- Shows the state of a floating pool robot, by blue, green and red lamps, to someone at the pool's edge.
- Place: the flat floor of a control bay in the deck. The bar must leave no step there that holds dirt.
- Datum: the floor's surface at the bar's middle. Free area 130 mm across the robot and 45 mm fore and aft, of which 19 mm lie toward the bow, where the deck's rim then rises.
- The lamps sit on a circuit board 13 mm below the floor, at -40, 0 and 40 mm across. Keep 3 mm over the board free for them.
- The deck may be sunk and pierced here. Its inside is dry and must stay so.
- Sun, chlorinated water, wet hands. No load but a finger.
- 30,000 a year.

Three point lamps 13 mm down would look like pinholes from the pool's edge. I bring their light up to one frosted surface, so the bar is moulded in polycarbonate, 124 x 28 mm with round ends. It is 1.6 mm thick and lies flush in a pocket of that depth, bonded all round, which also seals the holes beneath it.

Under it stand three light pipes, 2.4 mm across at the tip and 8 mm long, at -40, 0 and 40 mm. They end 9.6 mm below the floor, which leaves about 3.5 mm to the board for the lamps. The bar does not glow as a whole: light spreads by at most 39 degrees in the 1.6 mm plate, so each lamp shows as a spot of about 5 mm over its pipe. Whether that is seen from the pool's edge in full sun is still to be tried with the chosen lamps. The pipes' slight taper and the 2 degrees on the rim let the bar leave its mould. The gate sits on the rim at one end of the bar, at the edge of the underside, and is trimmed flush. There the bond hides it, the visible face has no gate mark, and the pipes' tips stay clear to take in light. The pipes are 2.6 mm thick at the root, more than the plate, so the face may sink slightly over them; the first mouldings must show whether the frosting hides it.

CAD program (build123d, mm):

```python
"""Light bar. It is bonded into its pocket, flush with the bay's floor. z = 0 is the bar's underside, 1.6 below that floor; +z points up."""

from math import radians, tan
from build123d import *

DRAFT = 0.7  # degrees, on the light pipes
BAR_SIZE = (124, 28, 1.6)
LAMPS_X = (-40, 0, 40)
PIPE_D, PIPE_L = 2.4, 8  # the light pipes under the bar


def slope(angle):
    return tan(radians(angle))


def post(at, root, tip, d, draft=DRAFT):
    """A round pin along z, d across at its tip."""
    long, base = abs(tip - root), Plane((*at[:2], root), z_dir=(0, 0, tip - root))
    return Solid.make_cone(d / 2 + long * slope(draft), d / 2, long, base) if draft else Solid.make_cylinder(d / 2, long, base)


long, wide, thick = BAR_SIZE
with BuildPart() as bar:
    with BuildSketch():
        RectangleRounded(long, wide, wide / 2 - 0.5)
    extrude(amount=thick, taper=2)
    add([post((x, 0), 0, -PIPE_L, PIPE_D) for x in LAMPS_X])

result = bar.part
```
